- Two of these carry and drive the front of a 0.3 kg floor toy, so 400,000 are needed a year.
- Datum: the wheel's middle plane, with outboard positive.
- Axle: 2.0 mm steel, knurled to 2.18 mm over its last 4 mm. Its end must come to rest at +1.7 mm.
- Inboard, a fixed cheek stands at -2.7 mm. Outboard there are 5 mm of free room.
- Tyre: soft, 4.4 mm wide, bore 13.65 mm before fitting. A groove 0.4 mm deep runs round the middle of its bore, 1.4 mm wide at the mouth and 0.8 mm at the floor.
- Load: 55 N radially when someone leans on the toy. Torque: up to 47 N mm if this wheel alone is held.
- Speed is 228 rpm. The cheek may touch the hub in running.

Since the cheek may rub on the hub, the wheel is moulded in acetal, which slides well and grips a knurl.

- **Bore:** blind, 1.98 mm across and 4.2 mm deep, with a 0.8 mm floor. The axle bottoms in it, which sets the wheel's place without a gauge. Under 55 N the bore sees 55/(2 × 4.2) = 6.5 MPa.
- **Hub:** 4.4 mm across and 5 mm long, so it stands 0.2 mm off the cheek and keeps the tyre away from it.
- **Rim:** 14 mm, which stretches the tyre 2.5 percent. A ridge 0.4 mm high fills the tyre's groove and stops it walking off while the wheels scrub sideways.
- **Section:** web and rim are both 1.2 mm, so they cool evenly. The mould parts on the ridge, where the tyre hides both the line and the gate.

CAD program (CadQuery, mm):

```python
"""Drive wheel. z = 0 is its middle plane and +z points inboard, against the brief's datum. The axle goes in from +z and bottoms."""

import cadquery as cq

THIN = 1.2
HUB_D = 4.4
PRESS_D = 1.98  # grips on the axle's straight knurl, 2.18 over its crests
LEAD_IN = 0.3
BORE_FLOOR = 0.8  # of the blind bores in which shafts bottom
TYRE_W = 4.4
TYRE_RIDGE = 0.4
RIM_D = 14
WHEEL_HUB = 2.5


def both_halves(half):
    """A wheel's profile from the half above its middle plane."""
    return half + [(r, -z) for r, z in reversed(half) if z]


r, half, hub = RIM_D / 2, TYRE_W / 2, WHEEL_HUB
profile = both_halves([(0, hub), (HUB_D / 2, hub), (HUB_D / 2 + 0.05, THIN / 2), (r - THIN - 0.05, THIN / 2),
                       (r - THIN, half), (r, half), (r, 0.7), (r + TYRE_RIDGE, 0.4)])

wheel = (
    cq.Workplane("XZ")
    .polyline(profile)
    .close()
    .revolve(360, (0, 0, 0), (0, 1, 0))
    .faces(">Z")
    .workplane(origin=(0, 0, hub))
    .hole(PRESS_D, 2 * hub - BORE_FLOOR)
    .faces(">Z")
    .edges(cq.selectors.RadiusNthSelector(0))
    .chamfer(LEAD_IN)
)

result = wheel
```
